- Upright that carries a planter's tools and seed meter at the end of a lifting linkage; 5 a year.
- Datum: post axis at floor level, with the planter lowered until its shoe is 2 mm above the floor, x forward.
- Link pivots: M10 across, heights 250 and 460. The parts on its two sides are 50 mm apart.
- Tool arms: M8 across at (-13, 212), (13, 212) and (13, 188).
- Actuator eye: x 52, height 262, on lugs that join the front face.
- Seed meter: M6 on the rear face, heights 305 and 330. Speed controller: M4 on the front face, y ±14, height 485.
- A battery dock plugs 34 mm into the top at height 548, with an M6 bolt across at 530.
- A 16 mm seed tube passes below, falling forward at 40 degrees. Its axis is at height 177 at x -25.
- Worst bending: 480 N m at the lower pivot. Mud.

A 50 x 50 x 3 mm square steel tube suits nearly every neighbour: flat faces for arms and meter, and an open top for the dock. With about 7,800 mm³ of section modulus, 480 N m gives about 60 MPa.

The foot is the awkward end. The front arm bolt at height 188 needs metal below it, but the seed tube's upper side reaches about 188 at the rear face. A square cut low enough for the bolt would hit the tube. A 30 degree mitre solves both: the foot ends at 170 in front and 198 behind.

Pivot bolts pass through 16 mm holes and arm bolts through 12 mm holes. Both sizes take sleeves welded through the tube, so the bolts can be tightened without squeezing the walls. The dock's bolt has a plain 6.6 mm hole, since the plug fills the tube there. Meter and controller screw into rivet nuts. The tube is sawn, drilled in a jig, and powder-coated after welding.

The model, in FreeCAD:

```python
"""Post."""

import math
import FreeCAD as App
import Part
from FreeCAD import Vector

CLEAR = {3: 3.4, 4: 4.5, 5: 5.5, 6: 6.6, 8: 9, 10: 11, 12: 12.2}
RIVET_NUT = {4: (6, 10, 6), 6: (9, 14, 8)}  # hole, length, thread
SQUARE, SQUARE_WALL, SQUARE_R = 50, 3, 5  # square tube: side, wall, outer corner radius
CRUSH_D, ARM_CRUSH_D = 16, 12  # sleeves welded through the tubes, for the bolts to clamp on
MAST_X = -130
POST_X, POST_Z, POST_MITRE = -490, (184, 548), 30
PIVOT_Z, PIVOT_RISE, LINK_DROP = 282, 210, 32
MAST_PIVOTS = [(MAST_X, PIVOT_Z + k * PIVOT_RISE) for k in (0, 1)]
POST_PIVOTS = [(POST_X, z - LINK_DROP) for _, z in MAST_PIVOTS]
ARM_BOLTS = [(POST_X - 13, 212), (POST_X + 13, 212), (POST_X + 13, 188)]
UPRIGHT_SCREWS = (305, 330)
DOCK_BOLT_Z = 530
SPEED_BOX, SPEED_Z, SPEED_SCREWS = (46, 56, 38), 520, (-14, 14)


def holes_across(points, d):
    """Round holes along y, placed by (x, z), right through."""
    return [Part.makeCylinder(d / 2, 2 * SQUARE, Vector(x, -SQUARE, z), Vector(0, 1, 0)) for x, z in points]


def holes_along(points, d, x):
    """Round holes along x, placed by (y, z), through the one wall that starts at x."""
    return [Part.makeCylinder(d / 2, SQUARE_WALL, Vector(x, y, z), Vector(1, 0, 0)) for y, z in points]


def rounded_bar(side, r, z):
    bar = Part.makeBox(side, side, z[1] - z[0], Vector(-side / 2, -side / 2, z[0]))
    upright = [e for e in bar.Edges if e.BoundBox.ZLength > side + 1]
    return bar.makeFillet(r, upright)


def square_tube(z):
    outer = rounded_bar(SQUARE, SQUARE_R, z)
    inner = rounded_bar(SQUARE - 2 * SQUARE_WALL, SQUARE_R - SQUARE_WALL, z)
    return outer.cut(inner)


HALF = SQUARE / 2

post = square_tube((POST_Z[0] - SQUARE, POST_Z[1]))

# mitred foot
drop = SQUARE * math.tan(math.radians(POST_MITRE))
below = Part.Face(Part.makePolygon([
    Vector(-SQUARE, -SQUARE, POST_Z[0] + drop),
    Vector(SQUARE, -SQUARE, POST_Z[0] - drop),
    Vector(SQUARE, -SQUARE, POST_Z[0] - 2 * SQUARE),
    Vector(-SQUARE, -SQUARE, POST_Z[0] - 2 * SQUARE),
    Vector(-SQUARE, -SQUARE, POST_Z[0] + drop),
])).extrude(Vector(0, 2 * SQUARE, 0))
post = post.cut(below)

holes = holes_across([(0, z) for _, z in POST_PIVOTS], CRUSH_D)
holes += holes_across([(x - POST_X, z) for x, z in ARM_BOLTS], ARM_CRUSH_D)
holes += holes_across([(0, DOCK_BOLT_Z)], CLEAR[6])
holes += holes_along([(0, z) for z in UPRIGHT_SCREWS], RIVET_NUT[6][0], -HALF)
holes += holes_along([(y, SPEED_Z - SPEED_BOX[1] / 2 - 7) for y in SPEED_SCREWS], RIVET_NUT[4][0], HALF - SQUARE_WALL)
for hole in holes:
    post = post.cut(hole)

result = post
Part.show(result)
```
